- Carries the sieve of an air sampler over an open agar plate. A robot lifts it off and sets it back for every sample.
- Datum: the sampler bowl's axis and reference plane.
- Bowl: flat seat at z 2, from 100 to 106 mm diameter. Inside it a rim, 100 mm across, rises to z 5.5.
- Plate: 90 mm dish, its top at about z 21.
- Sieve: 81.9 mm outside, with a 3 mm flange that must rest at z 33.
- Gripper: two flat rubber pads, 50 N, touching between z 11 and z 23; jaws open to 115 mm.
- Air: 100 L/min drawn down through the sieve, about 0.5 kPa of suction. No loose seals.
- Peroxide vapour and wipes. 100 a year.

Without a loose seal, the joint must close metal on metal. The ring's lower face is turned flat and bears on the seat in a band 2 mm wide, held by its own 0.3 kg and roughly 4 N of suction. Face and skirt are cut in one chucking, so that they are square to each other.

The skirt's bore is 100.4 mm: 0.2 mm of play round the rim, with a 0.8 mm chamfer to find it. It overlaps the rim by 3.5 mm.

The pads hold a plain 106 mm cylinder. Below it a bead of 109 mm stands 1.5 mm proud and carries the lower face out past the seat's edge. It lies under the pads, so it can't catch a ring that slips down: friction alone holds it. At a cautious coefficient of 0.3, two pads at 50 N hold 30 N, against some 4 N of weight with the sieve and 4 N of suction if the blower still runs.

At the top a 4 mm lip reaches in to 82 mm and carries the sieve's flange. The wall is 2.8 mm. 316 hollow bar suits the shape, saves boring out the middle and withstands the vapour. It is polished, with the seat left as turned.

The model, in FreeCAD:

```python
"""Sieve ring."""

import FreeCAD as App
import Part
from FreeCAD import Vector

BOWL_D = 100
SIEVE_RING_D = 106
SIEVE_BEAD = (109, 3)
SIEVE_D = 82
SIEVE_TOP = 34.5
BOWL_SEAT = 2
HEAD_PLAY = 0.4


def half(points):
    """Half the section of a round piece, as (radius, z); a third number breaks that corner."""
    flat, path = [Vector(p[0], 0, p[1]) for p in points], []
    for k, (p, here) in enumerate(zip(points, flat)):
        if len(p) > 2:
            path += [here + (flat[n % len(flat)] - here).normalize() * p[2] for n in (k - 1, k + 1)]
        else:
            path.append(here)
    return Part.Face(Part.makePolygon(path + path[:1]))


skirt, wall, top, bead = (BOWL_D + HEAD_PLAY) / 2, SIEVE_RING_D / 2, SIEVE_TOP - 1.5, BOWL_SEAT + SIEVE_BEAD[1]
section = half([(skirt, BOWL_SEAT, 0.8), (SIEVE_BEAD[0] / 2, BOWL_SEAT, 0.5), (SIEVE_BEAD[0] / 2, bead, 0.5), (wall, bead), (wall, top, 0.5),
                (SIEVE_D / 2, top), (SIEVE_D / 2, top - 4), (skirt, top - 4)])

result = section.revolve(Vector(0, 0, 0), Vector(0, 0, 1), 360)
Part.show(result)
```
